This wall closes the right end of a mixer's sheet steel housing. Heights are from the top of the base plate, depths from the drive axis, in mm.
- The housing is a 1.5 mm wrap with outside corners of radius 3. Its outside runs from y = -120 to 95 and is 85 high. The front rises 31, then slopes back at 60° to the deck.
- The wall is welded to the wrap, flush with its end, and ground.
- Below, the wrap has flanges that end at y = -86 and y = 77.5. Between them the end is open.
- The base plate's edge lies 8 inside the wall's outer face. That gap must be covered.
- A post 21.8 across stands on a 25 mm machined seat, 18 inside the outer face, at y = 0.
- Leaks and 70% ethanol reach it.
- It carries no load beyond handling. 1,200 a year.

With no real load to carry, the wall matches the wrap: 1.5 mm DC01, which welds and powder coats with it as one shell. It is laser cut and bent once.

Its outline follows the inside of the wrap with a 0.1 mm gap, so it drops in without filing and the weld still bridges the joint.

The gap to the base is closed by a flange turned in at the bottom. It reaches 12 mm from the outer face and so lies 4 mm over the plate. It is 160.5 mm long and stops 1.5 mm short of the wrap's flange at either end. Round reliefs of 1.5 mm there keep the bend from tearing.

The post would run into this flange, so a bite of the seat's own 25 mm diameter is cut out of its edge. That keeps the flange off the machined seat and 1.6 mm from the post. The bite also runs 2.5 mm past the plate's edge, so a slit 15 mm long and 1.6 mm wide stays open beside the post. It is far too narrow for a finger, but the gap must be covered and here it is not. The base plate must grow by 4 mm on each side: its edge then lies 4 mm inside the outer face, 1.5 mm beyond the bite, and closes the slit.

The part in FreeCAD (millimetres):

```python
"""Right wall, drawn lying flat: x is the depth from the drive axis, y the height, with the base plate's top at y = 28, and the outer face is at z = 1.5."""

from math import cos, radians, sin, tan

import FreeCAD as App
import Part
from FreeCAD import Vector

WIDTH, FRONT, BACK = 384, -120, 95
SKIRT_Z, KNEE_Z, DECK_Z, SLOPE = 28, 59, 113, 60
SHEET, BEND_R, WELD_GAP = 1.5, 1.5, 0.1
DECK_FRONT = FRONT + (DECK_Z - KNEE_Z) / tan(radians(SLOPE))
FLANGE_FRONT, FLANGE_BACK = -86, 77.5  # inner edges of the bottom flanges
WALL_FLANGE, WALL_RELIEF = 12, 1.5  # the side walls turn in over the base
POST_SEAT = (25, 0.5)  # spot faces in one plane keep the posts parallel
POST_X = 174
PROFILE = [(FRONT, SKIRT_Z), (BACK, SKIRT_Z), (BACK, DECK_Z), (DECK_FRONT, DECK_Z), (FRONT, KNEE_Z)]
WALL_TAB = (FLANGE_FRONT + WALL_RELIEF, FLANGE_BACK - WALL_RELIEF)


def wall_flat():
    """The flat of a side wall, down to where its flange begins to bend."""
    bend = BEND_R + SHEET
    inset = SHEET + WELD_GAP
    outline = Part.makePolygon([Vector(x, y, 0) for x, y in PROFILE + PROFILE[:1]])
    flat = Part.Face(outline).makeOffset2D(-inset).extrude(Vector(0, 0, SHEET))
    corners = [e for e in flat.Edges if e.BoundBox.ZLength > SHEET / 2]
    flat = flat.makeFillet(bend - inset, corners)

    # room for the flange, with a round relief at each end
    top = SKIRT_Z + bend
    r = WALL_RELIEF / 2
    p1 = Vector(FLANGE_FRONT, SKIRT_Z, 0)
    p2 = Vector(FLANGE_FRONT, top, 0)
    p3 = Vector(WALL_TAB[0], top, 0)
    p4 = Vector(WALL_TAB[1], top, 0)
    p5 = Vector(FLANGE_BACK, top, 0)
    p6 = Vector(FLANGE_BACK, SKIRT_Z, 0)
    notch = Part.Wire([
        Part.makeLine(p1, p2),
        Part.Arc(p2, Vector(FLANGE_FRONT + r, top + r, 0), p3).toShape(),
        Part.makeLine(p3, p4),
        Part.Arc(p4, Vector(FLANGE_BACK - r, top + r, 0), p5).toShape(),
        Part.makeLine(p5, p6),
        Part.makeLine(p6, p1),
    ])
    return flat.cut(Part.Face(notch).extrude(Vector(0, 0, SHEET)))


def make_left_wall():
    bend = BEND_R + SHEET
    x, y = WALL_TAB[0], SKIRT_Z + bend
    c, s = cos(radians(45)), sin(radians(45))
    p1 = Vector(x, y, 0)
    p2 = Vector(x, SKIRT_Z, bend)
    p3 = Vector(x, SKIRT_Z, WALL_FLANGE)
    p4 = Vector(x, SKIRT_Z + SHEET, WALL_FLANGE)
    p5 = Vector(x, SKIRT_Z + SHEET, bend)
    p6 = Vector(x, y, SHEET)
    section = Part.Wire([
        Part.Arc(p1, Vector(x, y - bend * c, bend - bend * s), p2).toShape(),
        Part.makeLine(p2, p3),
        Part.makeLine(p3, p4),
        Part.makeLine(p4, p5),
        Part.Arc(p5, Vector(x, y - BEND_R * c, bend - BEND_R * s), p6).toShape(),
        Part.makeLine(p6, p1),
    ])
    flange = Part.Face(section).extrude(Vector(WALL_TAB[1] - WALL_TAB[0], 0, 0))
    wall = wall_flat().fuse(flange).removeSplitter()
    post = Part.makeCylinder(
        POST_SEAT[0] / 2, 3 * SHEET, Vector(0, SKIRT_Z - SHEET, WIDTH / 2 - POST_X), Vector(0, 1, 0)
    )
    return wall.cut(post)


result = make_left_wall().mirror(Vector(0, 0, SHEET / 2), Vector(0, 0, 1))
Part.show(result)
```
